This piece hangs from a drone's camera cage and holds the motor that pans the camera. Origin: the pan axis at the yoke's top face; x left, y rear, z up, in mm.

- Two cage plates, inner faces at y ±24, are screwed on with 2.9 x 9.5 thread-forming screws at (x,z) (±22,32.5) and (0,13.5).
- Motor: 29 across, base at z 2.5, top at z 16.5, four M2 on a 24 circle from below, 10 mm shaft downward. Peak torque 0.05 N·m.
- The yoke turns below and must stop at ±155°. It has a lug 25° wide, pointing rearward at zero, from radius 6.1 to 8.5, up to z 2.
- A controller board, 59 x 32, lies above the motor, with 2.2 mm screws at (27,10) and (-27,-10).
- Room: 66 wide, up to z 65.
- Rain blows in from above and must not reach the motor's shaft.
- 4,000 a year.

Motor seat, board posts, screw ribs and end stop all belong in one moulding, here of glass-filled nylon. It is an open tub, 65 mm wide and 36 mm high, with 2 mm walls and floor. The motor stands on the floor.

The floor also ends the pan travel. The yoke's lug runs in a round opening of 9.1 mm radius, and a 25° tongue toward the front blocks it. Lug and tongue together leave exactly ±155°. The motor's peak torque presses them with 0.05 N·m / 7.3 mm = 7 N, which is little for 2 mm of nylon.

Flat pads on the front and rear meet the cage plates 48 mm apart, although the walls themselves are drafted. Ribs behind the pads give the six screws depth. Slides in the mould form the pads and their holes.

Two posts hold the board 11 mm above the motor, which leaves room for leads. Four 5 mm drains near the floor's corners let most of the rain out, but alone they do not keep it from the shaft. The floor is level and the motor stands flush on it, so water can lie 2 to 3 mm deep round the motor's foot and, without a seal, would creep under it to the round opening. A bead of neutral-cure silicone, 3 mm high, therefore seals the joint between foot and floor all round, and covers the motor's leads where they leave the foot. It is laid once the motor is screwed down, before the board goes in, and must stay clear of the motor's bell, which turns 4.5 mm above the floor. To change the motor, the bead is cut and laid anew.

The part in CadQuery (millimetres):

```python
"""Gimbal housing. Holds the pan motor and the gimbal's controller.

z = 0 is the housing's underside, 0.5 above the yoke's top face. TUB_Z and CAGE_END are heights above the ground.
"""

import math
import cadquery as cq

FINE_DRAFT = 0.6
WALL = 2
PILOT = {1.6: 1.3, 2.2: 1.8, 2.9: 2.4}  # for thread-forming screws
CAGE_D = 48
CAGE_END = 149
SPINE_W = 26
TUB_W, TUB_Z, TUB_H = 65, 118, 36
TUB_SCREWS = [(-22, 32), (22, 32), (0, 13)]  # above the housing's underside
TUB_DRAIN_D, TUB_DRAIN_AT = 5, (21, 13.5)  # one toward each corner of the floor, for what blows in through the cage
CONTROL_Z = 27
CONTROL_HOLES = [(27, 10), (-27, -10)]
PAN_SHAFT = 10
PAN_PCD = 24
PAN_RANGE = (-155, 155)
PAN_SLOT_R = 9.1


def oblong(w, h, r):
    return cq.Sketch().rect(w, h).vertices().fillet(r)


def drafted(w, h, r, start, end, at=(0, 0)):
    """An oblong carried from one height to another, narrowing on the way."""
    inset = abs(end - start) * math.tan(math.radians(FINE_DRAFT))
    tip = oblong(w - 2 * inset, h - 2 * inset, r - inset).moved(cq.Location(cq.Vector(0, 0, end - start)))
    return cq.Workplane("XY", origin=(*at, start)).placeSketch(oblong(w, h, r), tip).loft(ruled=True)


def housing_pad():
    """Where a cage face lies on the gimbal housing: x across, y up."""
    half = [(SPINE_W / 2, 2), (SPINE_W / 2, CAGE_END - 4 - TUB_Z), (TUB_W / 2 - 4, CAGE_END - 4 - TUB_Z), (TUB_W / 2 - 4, TUB_H)]
    return cq.Workplane("XZ").polyline(half + [(-x, z) for x, z in half[::-1]]).close()


def pan_stop(inner, outer, side):
    """A wedge toward +y or -y. The yoke's and the housing's together fill what the pan range leaves of a turn."""
    slope = math.tan(math.radians(180 - PAN_RANGE[1]) / 2)
    points = [(side * flank * slope * r, side * r) for flank, r in ((1, inner), (1, outer), (-1, outer), (-1, inner))]
    return cq.Workplane("XY").polyline(points).close()


deep = CAGE_D - 0.6
tub = (
    drafted(TUB_W, deep, 3, TUB_H, 0)
    .faces("<Z").edges().fillet(1.2)
    .union(housing_pad().extrude(CAGE_D / 2, both=True))
    .cut(drafted(TUB_W - 2 * WALL, deep - 2 * WALL, 1.4, TUB_H, WALL))
)

for x, z in TUB_SCREWS:  # ribs that take the screws
    for side in (-1, 1):
        tub = tub.union(drafted(6.8, 5, 1, WALL, min(z + 4, TUB_H), (x, side * (deep / 2 - 3.4))))

for x, y in CONTROL_HOLES:
    tub = tub.union(drafted(6.8, 4.8, 1.5, WALL, CONTROL_Z, (x + math.copysign(1, x), y)))
tub = tub.cut(
    cq.Workplane("XY", origin=(0, 0, CONTROL_Z)).pushPoints(CONTROL_HOLES).circle(PILOT[2.2] / 2).extrude(-6)
)

# the shaft's hole and the lug's slot, which a tongue ends
slot = (
    cq.Workplane("XY").circle(PAN_SLOT_R).extrude(WALL)
    .cut(pan_stop(PAN_SHAFT / 2 + 0.5, PAN_SLOT_R + 1, -1).extrude(WALL))
)
tub = tub.cut(slot)

# the motor's foot is then sealed to the floor with silicone, all round
tub = tub.cut(cq.Workplane("XY").polarArray(PAN_PCD / 2, 45, 360, 4).circle(2.2 / 2).extrude(WALL))
tub = tub.cut(
    cq.Workplane("XY")
    .rarray(2 * TUB_DRAIN_AT[0], 2 * TUB_DRAIN_AT[1], 2, 2)
    .circle(TUB_DRAIN_D / 2)
    .extrude(WALL)
)
tub = tub.cut(
    cq.Workplane("XZ").pushPoints(TUB_SCREWS).circle(PILOT[2.9] / 2).extrude(CAGE_D / 2, both=True)
)

result = tub
```
